- First gear of a toy robot's wheel drive, on the shaft of a small brushed motor. All positions are from the front of the motor's can.
- Shaft: 2 mm, knurled, its end at 9 mm.
- Drives a nylon wheel of 30 teeth: module 0.5, 20° pressure angle, profile shift -0.4, centre distance 9.75 mm, teeth from 4.8 to 6.5 mm.
- The ratio of this stage is 9:30.
- The housing narrows at 7 mm to a closed round cup, 4.55 mm across, whose floor is at 10.5 mm.
- About 8,000 rpm running; 1.5 mN m when the child holds the wheels. Greased, indoors.
- It must not creep along the shaft or slip on it.
- Two per robot, 200,000 a year.

The tooth load is small: 1.5 mN m on a 2.25 mm pitch radius is 0.7 N. Grip on the shaft is the harder question. The teeth need only 3 mm of width, too short a sleeve to trust, so a hub of about 3.6 mm carries on beyond them into the cup. Together they take 5.5 mm of shaft and grip about 5 mm of it, beyond the lead-in, with a bore 0.06 mm under its size. The hub is closed by 1 mm at its end; the shaft stops on that floor, which sets the position without a gauge. It runs about 0.5 mm clear of the cup.

Nine teeth would be badly undercut, so I shift the profile by +0.4 to match the wheel. That also leaves 0.85 mm of wall between tooth root and bore.

Acetal runs quietly on nylon and keeps its press fit. Teeth and bore lie in one half of the mould and the hub in the other, with a pin gate on the closed end.

The model, in build123d:

```python
"""Motor pinion.

z = 0 is the open end of its bore, 3.5 mm from the front of the motor's can, and z runs to the shaft's end.
MOTOR_X, PINION_X and PINION_END_X count from the robot's middle; the can's front is at 9.
"""

from math import acos, cos, pi, radians, sin, tan
from build123d import *

RIB_DRAFT = 0.7
LEAD_IN = 0.3
MODULE, PRESSURE_ANGLE, SHIFT, BACKLASH = 0.5, 20, 0.4, 0.08
STAGES = [(9, 30), (10, 32), (10, 36)]  # pinion and wheel, from the motor on
MOTOR_X = 9
AXLE_D = 2
PRESS = 0.06
BLIND_END = 1
PINION_X = (12.5, 15.5)  # its teeth
PINION_HUB_D = 3.55
MOTOR_SHAFT_L = 9
PINION_END_X = MOTOR_X + MOTOR_SHAFT_L + BLIND_END
CUT = Mode.SUBTRACT
UP = (Align.CENTER, Align.CENTER, Align.MIN)


def post(d, root, tip, draft=RIB_DRAFT):
    """A round boss or core pin, d across at its tip, wider by its draft at the root."""
    way = Vector(tip) - Vector(root)
    plane = Plane(root, z_dir=way)
    if not draft:
        return Solid.make_cylinder(d / 2, way.length, plane)
    return Solid.make_cone(d / 2 + way.length * tan(radians(draft)), d / 2, way.length, plane)


def bore(d, mouth, bottom):
    """A pin hole with a lead-in at its mouth."""
    way = Vector(bottom) - Vector(mouth)
    with BuildPart() as hole:
        with Locations(Plane(mouth, z_dir=way)):
            Cylinder(d / 2, way.length, align=UP)
            Cone(d / 2 + LEAD_IN, d / 2, LEAD_IN, align=UP)
    return hole.part


def teeth(count, shift):
    """An involute gear's outline with a tooth on +x."""
    alpha = radians(PRESSURE_ANGLE)
    pitch = MODULE * count / 2
    base, root, tip = pitch * cos(alpha), pitch - MODULE * (1.25 - shift), pitch + MODULE * (1 + shift - (0.1 if shift > 0 else 0))
    half = (pi / 2 + 2 * shift * tan(alpha) - BACKLASH / MODULE / 2) / count + tan(alpha) - alpha
    start = max(base, root)

    def point(r, tooth, flank):
        pressure = acos(min(base / r, 1))
        angle = 2 * pi * tooth / count + flank * (half - tan(pressure) + pressure)
        return r * cos(angle), r * sin(angle)

    edges = []
    for k in range(count):
        for flank in (-1, 1):
            edges.append(Edge.make_three_point_arc(*[point(r, k, flank) for r in (start, (start + tip) / 2, tip)]))
            if root < base:
                edges.append(Edge.make_line(point(root, k, flank), point(base, k, flank)))
        edges += [Edge.make_line(point(tip, k, -1), point(tip, k, 1)), Edge.make_line(point(root, k, 1), point(root, k + 1, -1))]
    return Face(Wire(edges))


width, length = PINION_X[1] - PINION_X[0], PINION_END_X - PINION_X[0]
with BuildPart() as pinion:
    extrude(teeth(STAGES[0][0], SHIFT), amount=width, dir=(0, 0, 1))
    add(post(PINION_HUB_D, (0, 0, width), (0, 0, length)))
    chamfer(pinion.edges().sort_by(Axis.Z)[-1], LEAD_IN)
    add(bore(AXLE_D - PRESS, (0, 0, 0), (0, 0, length - BLIND_END)), mode=CUT)

result = pinion.part
```
